We need the removable cover of an RF box, 342 x 204 x 125 mm outside. It closes the face away from the chamber and both ends; front and rear panels are separate. Datum: outer front left corner of the closed face; x along 342, y along 204, z toward the chamber.

It meets these M3 threads:
- Panel flanges: closed face at x 25, 120, 222, 317, ends at z 22 and 95; all at y 7.5 and 196.5.
- Partition edge: x 201, y 52 and 152.
- Base plate lip, left end: y 21, 102, 183, z 115.

At the right end the base plate (z 122 to 125, ending at x 339.8) has no lip. Its screws come down from the chamber side at x 334.5, y 58 and 146, and need threads here.

A 6 mm interlock striker with an M3 thread stands inside at (210.15, 61.1). The closed face must be smooth, and the seams must conduct at 13.56 MHz. The cover comes off for cleaning. Quantity: 400 a year.

One bent U closes three faces with no seam between them. I cut it by laser from 2 mm 5052-H32, bend up the two end walls and give it a conductive conversion coat; an anodised skin would insulate the joints.

The right end needs threads that face the chamber. Two tabs, 14 mm wide, are bent inward from that wall just under the base plate, and each takes an M3 clinch nut. The wall is cut away 2 mm to each side of a tab so that the brake can fold it. The nut's hole ends 1.4 mm from the bend, and folding would pull it oval. So the laser cuts only a 3 mm pilot there, and I drill it to 4.2 mm after the fold.

The closed face has eleven countersunk holes, ten for seam screws and one for the striker. In 2 mm sheet a 6.72 mm countersink over a 4.1 mm hole leaves a land of about 0.7 mm, so the edge is not sharp. The ends have plain 3.4 mm holes. Along the panels the screws sit 95 to 102 mm apart. The thin sheet is sure to touch the flanges only near them, but the wavelength at 13.56 MHz is 22 m, over 200 times the widest spacing, so contact at the screws is enough.

The part in OpenSCAD (millimetres):

```openscad
// Cover.

$fn = 96;
eps = 0.01;

CLEAR = 3.4;
SINK = 6.72;  // ISO 10642 head
CLINCH = 4.2;  // shank
L = 342;
W = 204;
H = 125;
T = 2;
BASE_T = 3;
ROOF = H - BASE_T;
FLANGE = 13;
INSET = 7.5;
CORNER = 5;
SIDE_Z = [22, 95];
FLOOR_X = [25, 120, 222, 317];
LIP_Y = [21, 102, 183];
LIP_Z = 115;
TAB_W = 14;
TAB_Y = [58, 146];
COVER_HOLE = 4.1;  // leaves a land under the countersink
WALL_X = 201;
WALL_T = 8;
WALL_DRIVE = WALL_X + WALL_T / 2;
WALL_FLOOR_Y = [52, 152];
SWITCH_T = 10.3;
BUTTON_AT = 9.1;  // from the switch's middle along to the button
SWITCH_Y = 52;
STRIKER = [WALL_DRIVE + SWITCH_T / 2, SWITCH_Y + BUTTON_AT];

// Rotations that turn z out of the work
UP = [0, 0, 0];
DOWN = [180, 0, 0];
LEFT = [0, -90, 0];
RIGHT = [0, 90, 0];

TAB_SEATS = [for (y = TAB_Y) [L - INSET, y, ROOF]];
WALL_FLOOR_SEATS = [for (y = WALL_FLOOR_Y) [WALL_X, y, 0]];
FLOOR_SEATS = [for (y = [INSET, W - INSET], x = FLOOR_X) [x, y, 0]];
LIP_SEATS = [for (y = LIP_Y) [0, y, LIP_Z]];
STRIKER_SEAT = [STRIKER[0], STRIKER[1], 0];

function side_seats(x) = [for (y = [INSET, W - INSET], z = SIDE_Z) [x, y, z]];

root = ROOF - CORNER;


// Places whose z axis points out of the work.
module seats(way, points) {
    for (p = points)
        translate(p) rotate(way) children();
}

module hole(d, depth) {
    translate([0, 0, -depth - eps])
        cylinder(d = d, h = depth + 2 * eps);
}

module countersunk(d, head, depth) {
    hole(d, depth);
    translate([0, 0, -head / 2])
        cylinder(r1 = 0, r2 = head / 2 + eps, h = head / 2 + eps);
}

module rounded(size, r) {
    offset(r = r) offset(delta = -r) square(size);
}

// A closed loop of sheet with bent corners.
module loop(size) {
    difference() {
        rounded(size, 2 * T);
        translate([T, T]) rounded([size[0] - 2 * T, size[1] - 2 * T], T);
    }
}

// An XZ section that runs from y towards the front.
module strip(y, width) {
    translate([0, y, 0]) rotate([90, 0, 0])
        linear_extrude(width) children();
}

module channel() {
    strip(W, W)
        intersection() {
            loop([L, 2 * H]);
            square([L, H]);
        }
}

module tab(y) {
    strip(y + TAB_W / 2, TAB_W)
        intersection() {
            translate([L - 2 * FLANGE, ROOF - 2 * FLANGE])
                loop([2 * FLANGE, 2 * FLANGE]);
            translate([L - FLANGE, root - eps])
                square([FLANGE + eps, CORNER + 2 * eps]);
        }
}

module tab_gap(y) {
    translate([L - T - eps, y - TAB_W / 2 - T, root])
        cube([T + 2 * eps, TAB_W + 2 * T, H - root + eps]);
}


difference() {
    union() {
        difference() {
            channel();
            for (y = TAB_Y) tab_gap(y);
        }
        for (y = TAB_Y) tab(y);
    }
    seats(UP, TAB_SEATS) hole(CLINCH, T);
    seats(LEFT, concat(side_seats(0), LIP_SEATS)) hole(CLEAR, T);
    seats(RIGHT, side_seats(L)) hole(CLEAR, T);
    seats(DOWN, concat(FLOOR_SEATS, WALL_FLOOR_SEATS, [STRIKER_SEAT]))
        countersunk(COVER_HOLE, SINK, T);
}
```
